Between two rings of a toy tentacle, held parallel by other pieces, this part locates one ring on the other and leads four lines from the rim in toward the centre. From its centre, snap seats for 4 mm pins lie on both level axes between 11 and 14.4 mm out, one pair on each ring, and each seat's post is 7.4 mm wide. The 0.8 mm nylon lines come from 24 mm out on the axes, 10 mm above, and leave for four holes at 3.9 and 3.9 mm from the axes, 24 mm below; each pulls with 21 N. Two more lines pass straight through, 1 mm either side of the centre, and the yearly need is 60,000.

The posts of the lower ring stand right in the straight path of two of the lines, which have to go round them. I lead all four alike and put an eye beside each seat, 14 mm out and 7.2 mm to the side. Its pad clears the post by about 0.5 mm.

There the line turns by about 40°, which presses on the eye with 2 x 21 x sin 20° = 14 N. The hole is 2.6 mm at its throat and opens on a 2.4 mm radius both ways, so that the nylon slides round a curve and not over an edge. The upper side sets the pad's thickness: the line comes in at about 51° to the hole's axis (12.3 mm across in 10 mm of height), while in a pad 3.2 mm thick the curve would end at 42° (its sine is 1.6 / 2.4), and the line would bend the last 9° over the mouth's edge. So the pads and their holes are 3.8 mm thick, 1.9 mm each way from the middle, which carries the curve on to 52°. Acetal gives low friction, and it also suits the snap seats.

The four pins are 4 mm thick and reach 14.8 mm, the full length of the seats. Arms 5.6 mm wide and 3.8 mm thick, flush with the pads, join them to a small square centre with two 1.2 mm holes, one for each straight line. The whole piece is flat and parts through its pins, so it is moulded without slides.

CAD program (CadQuery, mm):

```python
"""Middle cross. In the locked joint: its four eyes lead the upper lines in from the rim"""

import math
import cadquery as cq

QUARTERS = (0, 90, 180, 270)
DRAFT = 1
PLAY = 0.2                      # running clearance between mouldings
LINE = 0.8                      # nylon line
BEND_R = 3 * LINE               # of every edge that a line slides round
SEAT = (11, 12.8, 14.4)         # a pin's saddle, and the lips beyond it
PIN_D = 4
TOOL_LINE_Y = 1
TOOL_HOLE = 1.2
LEAD_EYE = (14, 7.2)            # on the middle cross: leads an upper line in, past the seats


def rect(x0, x1, y0, y1, r=0):
    return [(x0, y0, r), (x1, y0, r), (x1, y1, r), (x0, y1, r)]


def outline(points, grow=0, z=0):
    """A closed outline through counterclockwise corners (x, y) or (x, y, radius), moved outward by grow."""
    corners = [cq.Vector(p[0], p[1], z) for p in points]
    arcs = []
    for k, here in enumerate(corners):
        a = (here - corners[k - 1]).normalized()
        b = (corners[(k + 1) % len(corners)] - here).normalized()
        turn = math.atan2(a.cross(b).z, a.dot(b))
        here = here + cq.Vector(a.y + b.y, -a.x - b.x, 0) * (grow / (1 + a.dot(b)))
        r = points[k][2] if len(points[k]) > 2 else 0
        r = r and r + math.copysign(grow, turn * grow)
        lead = r * math.tan(abs(turn) / 2)
        crown = here + (b - a).normalized() * (r / math.cos(turn / 2) - r) if r else None
        arcs.append((here - a * lead, crown, here + b * lead))
    edges = []
    for (start, crown, end), after in zip(arcs, arcs[1:] + arcs[:1]):
        if crown is not None:
            edges.append(cq.Edge.makeThreePointArc(start, crown, end))
        edges.append(cq.Edge.makeLine(end, after[0]))
    return cq.Wire.assembleEdges(edges)


def slab(points, height):
    """Drafted both ways from the parting at z = 0, to height above and below it."""
    lean = height * math.tan(math.radians(DRAFT))
    levels = ((-height, -lean), (0, 0), (height, -lean))
    return cq.Workplane(obj=cq.Solid.makeLoft([outline(points, grow, z) for z, grow in levels], True))


def horn(d, height):
    """A line's hole that opens on the bend radius, from its throat at z = 0 to height above and below it."""
    end = height + 0.01
    mouth = d / 2 + BEND_R - math.sqrt(BEND_R ** 2 - end ** 2)
    return (
        cq.Workplane("XZ")
        .moveTo(mouth, -end)
        .threePointArc((d / 2, 0), (mouth, end))
        .lineTo(0, end)
        .lineTo(0, -end)
        .close()
        .revolve(360, (0, 0), (0, 1))
    )


half = 5
arm = (2.8, 1.9)                # the eyes are as thick: their curve must reach past the line's 51 degrees

shoulder, face = SEAT[0] - PLAY, 1.95
x, y = LEAD_EYE

arm_points = [
    (half - 2, -arm[0] - 1.2), (half + 1, -arm[0], 3), (shoulder, -arm[0]),
    (shoulder, arm[0]), (half + 1, arm[0], 3), (half - 2, arm[0] + 1.2),
]
eye_points = [
    (2, 1), (shoulder - 0.3, 1), (shoulder - 0.3, y - 3),
    (x + 3, y - 3, 2.9), (x + 3, y + 3, 2.9), (x - 3, y + 3, 2.9), (2, half),
]
pin = (
    cq.Workplane("YZ", origin=(shoulder - 1, 0, 0))
    .circle(PIN_D / 2)
    .extrude(SEAT[2] + 0.4 - (shoulder - 1))
    .faces(">X")
    .chamfer(0.4)
)
quarter = (
    slab(arm_points, arm[1])
    .union(pin)
    .union(slab(eye_points, arm[1]))
    .cut(horn(2.6, arm[1]).translate((x, y, 0)))
)

result = slab(rect(-half, half, -half, half, 2), face)
for angle in QUARTERS:
    result = result.union(quarter.rotate((0, 0, 0), (0, 0, 1), angle))
for line_y in (-TOOL_LINE_Y, TOOL_LINE_Y):
    result = result.cut(horn(TOOL_HOLE, face).translate((0, line_y, 0)))
```
